Lift chains pull a fork carriage up at two points, and each point needs a lug on the carriage plate's rear face. The chain's M12 anchor stands upright, its axis 15 mm behind that face, with 18 mm nuts above and below the lug. A spanner reaches the upper nut through a window in the plate, 56 mm wide and 60 mm high, whose lower edge lies 17 mm above the lug's underside. In normal work a chain carries 7.5 kN; if the other one fails, 15 kN. The lug travels up and down past a fixed ram barrel of 54 mm diameter, whose axis lies 43 mm behind the chain's, and through an opening that leaves 48 mm on one side of the chain's axis and 30 mm on the other. Yearly number: 400, for indoor trucks.

15 kN at 15 mm from the plate gives 225 N m at the root. A lug 50 mm wide and 19 mm thick has a section modulus of 50 × 19.05² / 6 = 3,024 mm³, so a single chain bends it to 74 MPa. The window leaves only 17 mm of the thickness against the plate, so the weld runs along the underside and up both sides, 50 + 2 × 17 = 84 mm in all. The lower nut's corners turn 15 − 10.4 = 4.6 mm from the plate, so the weld is a 4 mm fillet, with a throat of 2.8 mm. The chain presses the top of the joint against the plate and stretches the weld underneath: with a lever of about 15 mm, 225 N m puts 15 kN on it, or 15,000 / (50 × 2.8) = 107 MPa. The chain's own pull adds 15,000 / (84 × 2.8) = 64 MPa of shear, which makes 125 MPa together. A fillet in S355 bears about 240 MPa; that leaves ample margin for the weld, and the lug needs no gusset, which would stand in the spanner's way.

The barrel's surface is 16 mm behind the chain's axis. The lug ends at 13 mm: 3 mm clear of the barrel, yet still under the whole nut. Sideways it reaches 25 mm, inside the 30 mm opening. The rear corners are rounded to 8 mm.

It is laser-cut from plate, with a 13.5 mm hole that lets the anchor settle in line with its chain. The shape is symmetrical, so left and right are the same.

The part in FreeCAD (millimetres):

```python
"""Chain lug."""

import FreeCAD as App
import Part
from FreeCAD import Vector

T19 = 19.05
CLEAR = {3: 3.4, 4: 4.5, 5: 5.5, 6: 6.6, 8: 9, 10: 11, 12: 13.5}
PLATE_REAR = -6
RAM_X = 52
PULLEY_TREAD = 74
CHAIN_H = 12  # leaf chain LH0844
CHAIN_R = (PULLEY_TREAD + CHAIN_H) / 2

root = PLATE_REAR - RAM_X + CHAIN_R
lug = Part.makeBox(13 - root, 50, T19, Vector(root, -25, 0))
corners = [e for e in lug.Edges
           if abs(e.CenterOfMass.x - 13) < 1e-3 and abs(e.CenterOfMass.z - T19 / 2) < 1e-3]
lug = lug.makeFillet(8, corners)
lug = lug.cut(Part.makeCylinder(CLEAR[12] / 2, T19 + 2, Vector(0, 0, -1)))

result = lug
Part.show(result)
```
